Each front corner of a cleaning robot has a side brush, and this part hangs its gear motor under the chassis. It also backs the plastic corner cover. Datum is the centre of the motor's downward face. The motor is 36 mm across, weighs 0.41 kg and has a 22 mm boss, 2.5 mm high, and four M3 threads on a 28 mm circle; its peak torque is 3 N·m. The chassis underside is 75 mm above, with tapped M5 holes 60 mm inward, 10 mm ahead of and behind the axis. The cover's inner wall is 46.1 mm outward and 48.1 mm forward, with a corner radius of about 43 mm. A brush hub turns 5.5 mm below the face, 13.5 mm across at its top. Through the cover come knocks of 300 N from the front or 130 N from the side. The robots need 4,000 a year; the floor air is dusty and sometimes damp.

The motor and the cover's wall need support at the same height, so one plate serves both. The part is laser-cut from 4 mm S235, folded twice and zinc plated against damp.

- The lower plate reaches 45.5 mm outward and 47.5 mm to front and rear, with 42.5 mm corners. It lies about 0.6 mm behind the cover and takes over once the cover gives.
- A web 40 mm wide rises 37 mm inward of the axis, clear of the motor, to a foot under the chassis with two 5.5 mm holes.
- A side knock of 130 N, 75 mm below the foot, gives 9.8 N·m. At the screw holes, where the foot keeps 29 × 4 mm, that is 126 MPa.
- A front knock of 300 N, 75 mm below the foot, twists the foot with 22.5 N·m. Without help from the chassis above, that is about 113 MPa in shear. S235 yields at 235 MPa in tension and about 135 MPa in shear.
- A 22.2 mm hole centres the motor. The four screw slots open into it.
- The plate's underside stays 1.5 mm above the hub.

The model, in build123d:

```python
"""Brush bracket. Its origin is the middle of the gear motor's face. Its plate takes a knock on the corner cover to the chassis."""

from build123d import *

CUT = Mode.SUBTRACT
SIDES = (1, -1)
GEARED_BOSS = 22  # centring boss diameter
GEARED_PCD = 28  # bolt circle
CHASSIS_T, CHASSIS_TOP = 5, 164
CHASSIS_Z = CHASSIS_TOP - CHASSIS_T
CLEAR = {3: 3.4, 4: 4.5, 5: 5.5, 6: 6.6, 8: 9}
BRUSH_MOTOR_Z = 84
BRUSH_SCREW = (60, 10)
BRUSH_BRACKET = (37, 72, 40)
BRUSH_BRACKET_T = 4
POD_BACKING = (45.5, 47.5, 42.5)  # the bracket's plate lies close behind the corner cover: reach, half width, radius


def outline(corners):
    """A face from corners (u, v) or (u, v, radius)."""
    with BuildSketch() as sketch:
        with BuildLine():
            Polyline([corner[:2] for corner in corners], close=True)
        make_face()
        for u, v, *radius in corners:
            if radius:
                fillet(sketch.vertices().sort_by_distance((u, v, 0))[0], radius[0])
    face = sketch.face()
    return face if face.normal_at().Z > 0 else -face


def prism(face, plane, start, end):
    """The face laid on the plane and drawn out from start to end."""
    return Solid.extrude(plane.offset(start) * face, plane.z_dir * (end - start))


def rod(point, way, d, length):
    return Solid.make_cylinder(d / 2, length, Plane(point, z_dir=way))


Z = Vector(0, 0, 1)
FRONT_VIEW = Plane.XZ
PLAN = Plane.XY


def folded(points, t):
    """The section of a bent strip whose middle runs through the points."""
    points = [Vector(point) for point in points]
    normals = [Z.cross((b - a).normalized()) for a, b in zip(points, points[1:])]
    sides = []
    for side in SIDES:
        corners = []
        for point, before, after in zip(points, [normals[0], *normals], [*normals, normals[-1]]):
            corner, turn = point + (before + after) * (side * t / 2 / (1 + before.dot(after))), before.cross(after).Z
            corners.append((corner.X, corner.Y, *([t if turn * side > 0 else 2 * t] if abs(turn) > 1e-6 else [])))
        sides.append(corners)
    return outline(sides[0] + sides[1][::-1])


def drill(points, way, d, depth):
    add([rod(point, way, d, depth) for point in points], mode=CUT)


(web, tail, wide), (nose, half, corner), t, high = BRUSH_BRACKET, POD_BACKING, BRUSH_BRACKET_T, CHASSIS_Z - BRUSH_MOTOR_Z
root = 3 * t - web
with BuildPart() as bracket:
    add(prism(folded([(0, -t / 2), (-web, -t / 2), (-web, high - t / 2), (-tail, high - t / 2)], t), FRONT_VIEW, -wide / 2, wide / 2))
    add(prism(outline([(root, -half, 5), (nose, -half, corner), (nose, half, corner), (root, half, 5)]), PLAN, -t, 0))
    drill([(0, 0, 1)], -Z, GEARED_BOSS + 0.2, t + 2)
    with BuildSketch(PLAN.offset(1)), PolarLocations(GEARED_PCD / 2 - 2.5, 4, 45):  # the screws' slots open into the pilot
        SlotCenterToCenter(5, 3.2)
    extrude(amount=-t - 2, mode=CUT)
    drill([(-BRUSH_SCREW[0], side * BRUSH_SCREW[1], high + 1) for side in SIDES], -Z, CLEAR[5], t + 2)

result = bracket.part
```
